Between the guide robot's two horns lies a red pad that carries its cap and a microphone board. Zero is the head's centre; −y is the front.

The trough in the skin is at z = 208 in the middle, 237 at x = ±89 and 260 at ±105, and falls 3.5° toward front and rear. The head's outside radius is 198 at z = 194 and 163 at 245. The skin must carry nothing: a metal roof below it, top at z = 197, has M4 threads at y = −48 and 25, under 15 mm holes in the skin. The microphones' lead comes up through another at y = −13.

The cap's band has a 92 mm inside radius and two 3.5 mm tapping screws at z = 256, 25° each side of straight back. The board's underside passes through y = −5, z = 297, rising 10° to the front, with three 2.9 mm tapping screws on a 30 mm radius about that point, 120° apart, one of them straight to the front. One each, 12 a year.

Pad, feet, cap ring and microphone posts can be one piece if it is sintered, so it is PA12, painted red.

The pad is 210 mm wide with a hollowed top of 165 mm radius, at z = 227 in the middle. Its underside keeps 0.5 mm off the trough. The middle 150 mm is hollowed from below to a 3 mm wall.

Two 14 mm feet pass through the skin's 15 mm holes and stand on the metal roof, so the screws clamp nylon to metal and leave the skin free. Their heads sit in 8.4 mm bores, 10 mm above the roof. A 15 mm hole continues the lead's path.

A 3 mm thick ring with 91.6 mm outside radius centres the cap with 0.4 mm of play. Behind it, two blocks give the cap's screws depth. Three tapered posts, cut off at 10°, hold the board in its plane.

The part in CadQuery (millimetres):

```python
"""Saddle. The red pad in the trough. It carries the cap and the microphones, and its two feet reach through the skin to the head frame."""

from math import cos, radians, sin, tan
import cadquery as cq

WALL = 3
CLEAR = {2: 2.4, 3: 3.4, 4: 4.5, 5: 5.5, 6: 6.6, 8: 9}  # clearance holes
PILOT = {2.2: 1.7, 2.9: 2.3, 3.5: 2.8}  # for thread-forming screws in nylon
PCB_T = 1.6
GASKET_T = 5
GASKET_GAP = 0.68 * GASKET_T  # foam seals lie between board and cap, squeezed by 32%
HEAD_PROFILE = [(40, -216), (80, -206), (125, -192), (179, -168), (226, -128), (255, -72), (264, -10), (254, 62), (230, 134), (198, 194), (163, 245), (129, 287), (97, 321)]  # radius, z
NOTCH = [(0, 208), (37, 211), (67, 220), (89, 237), (105, 260), (121, 285), (143, 325)]  # half of the trough between the horns
NOTCH_DRAFT = 3.5
SADDLE_TOP, SADDLE_R, SADDLE_INSET, SADDLE_W, SADDLE_EDGE_R = 227, 165, 6, 210, 8
CAP_R = 95
CROWN_R = 108
CROWN_Y = -4
CROWN_Z = 305
CROWN_TILT = 10
CAP_SCREW_ANGLES, CAP_SCREW_Z, SADDLE_SCREWS_Y, MIC_R, MIC_CABLE_Y = (65, 115), 256, (-48, 25), 30, -13
SADDLE_HOLE_D = 15
FRAME_TOP = 197


def circle(r, angles=(45, 135, 225, 315)):
    return [(r * cos(radians(a)), r * sin(radians(a))) for a in angles]


def inset_points(points, inset, steps=24):
    """Points on the curve that runs inset to the left of the spline through points."""
    curve = cq.Edge.makeSpline([cq.Vector(*p) for p in points])
    spots = [(curve.positionAt(k / steps), curve.tangentAt(k / steps)) for k in range(steps + 1)]
    return [(p.x - inset * t.y, p.y + inset * t.x) for p, t in spots]


CAP_SCREWS = [cq.Location((0, 0, 0), (0, 0, a)) * cq.Location((CAP_R, 0, CAP_SCREW_Z), (0, 90, 0)) for a in CAP_SCREW_ANGLES]
MICROPHONES = cq.Location((0, CROWN_Y, CROWN_Z - WALL), (-CROWN_TILT, 0, 0)) * cq.Location((0, 0, -GASKET_GAP - PCB_T))  # parallel to the crown
MIC_SCREWS = circle(MIC_R, (30, 150, 270))


def egg_form(inset=0):
    """The head before the trough is cut between its horns."""
    profile = inset_points(HEAD_PROFILE, inset)
    return (
        cq.Workplane("YZ")
        .spline(profile)
        .lineTo(0, profile[-1][1])
        .lineTo(0, profile[0][1])
        .close()
        .revolve(360, (0, 0), (0, 1))
    )


def trough_form(inset=0):
    """The trough in the front half of the head; it widens away from y = 0 by its draft."""
    section = [(-x, z) for x, z in NOTCH[:0:-1]] + NOTCH
    wires = []
    for forward in (-20, 280):
        profile = inset_points(section, -inset - forward * tan(radians(NOTCH_DRAFT)), 30)
        wires.append(
            cq.Workplane("XZ", origin=(0, -forward, 0))
            .spline(profile)
            .lineTo(profile[-1][0], 400)
            .lineTo(profile[0][0], 400)
            .close()
            .val()
        )
    return cq.Workplane(obj=cq.Solid.makeLoft(wires, True))


def saddle_room(lower=0):
    """All that lies above the saddle."""
    wires = [
        cq.Workplane("XZ", origin=(0, -forward, SADDLE_TOP + SADDLE_R - forward * tan(radians(NOTCH_DRAFT))))
        .circle(SADDLE_R + lower)
        .val()
        for forward in (0, 280)
    ]
    return cq.Workplane(obj=cq.Solid.makeLoft(wires, True)).mirror("XZ", union=True)


hollow = (
    cq.Workplane()
    .box(150, 500, 600)
    .intersect(egg_form(SADDLE_INSET + WALL))
    .cut(saddle_room(WALL))
)

upstand = (
    cq.Workplane(origin=(0, 0, NOTCH[0][1]))
    .circle(CAP_R - WALL - 0.4)
    .circle(CAP_R - 2 * WALL - 0.4)
    .extrude(CAP_SCREW_Z + 8 - NOTCH[0][1])
    .polarArray(CAP_R - 11, CAP_SCREW_ANGLES[0], CAP_SCREW_ANGLES[1] - CAP_SCREW_ANGLES[0], 2)
    .rect(12, 10)
    .extrude(CAP_SCREW_Z + 8 - NOTCH[0][1])
    .intersect(saddle_room(WALL / 2))
)

# for the microphones
post = cq.Solid.makeCone(5.5, 4, CROWN_Z - SADDLE_TOP + WALL)
board = cq.Plane(MICROPHONES)
posts = (
    cq.Workplane(origin=(0, 0, SADDLE_TOP - WALL))
    .pushPoints([(MICROPHONES * cq.Location((x, y, -4))).toTuple()[0][:2] for x, y in MIC_SCREWS])
    .eachpoint(lambda loc: post.moved(loc), True, True)
    .cut(cq.Workplane(board).rect(200, 200).extrude(50))
    .cut(cq.Workplane(board).pushPoints(MIC_SCREWS).circle(PILOT[2.9] / 2).extrude(-10))
)

room = saddle_room()
part = (
    trough_form(-0.5)
    .cut(cq.Workplane().box(1000, 100, 1000, centered=(True, False, True)))
    .mirror("XZ", union=True)
    .intersect(egg_form(SADDLE_INSET))
    .cut(room)
    .intersect(cq.Workplane().box(SADDLE_W, 500, 600))
)


def is_end_edge(edge):
    """Whether the edge bounds the top of the saddle at its front or back."""
    middle = edge.positionAt(0.5)
    return abs(middle.y) > CROWN_R and room.val().distance(cq.Vertex.makeVertex(*middle.toTuple())) < 0.01


part = part.edges().filter(is_end_edge).fillet(SADDLE_EDGE_R)
part = part.cut(hollow).union(upstand)

feet = [(0, y) for y in SADDLE_SCREWS_Y]
frame = cq.Workplane(origin=(0, 0, FRAME_TOP))
part = (
    part.union(frame.pushPoints(feet).circle(7).extrude(SADDLE_TOP + 2 - FRAME_TOP))
    .cut(cq.Workplane(origin=(0, 0, FRAME_TOP)).pushPoints(feet).circle(CLEAR[4] / 2).extrude(40))
    .cut(cq.Workplane(origin=(0, 0, FRAME_TOP + 10)).pushPoints(feet).circle(4.2).extrude(40))
    .cut(cq.Workplane(origin=(0, MIC_CABLE_Y, FRAME_TOP)).circle(SADDLE_HOLE_D / 2).extrude(40))
    .union(posts)
)
for screw in CAP_SCREWS:
    part = part.cut(cq.Workplane(cq.Plane(screw)).circle(PILOT[3.5] / 2).extrude(-15))

result = part
```
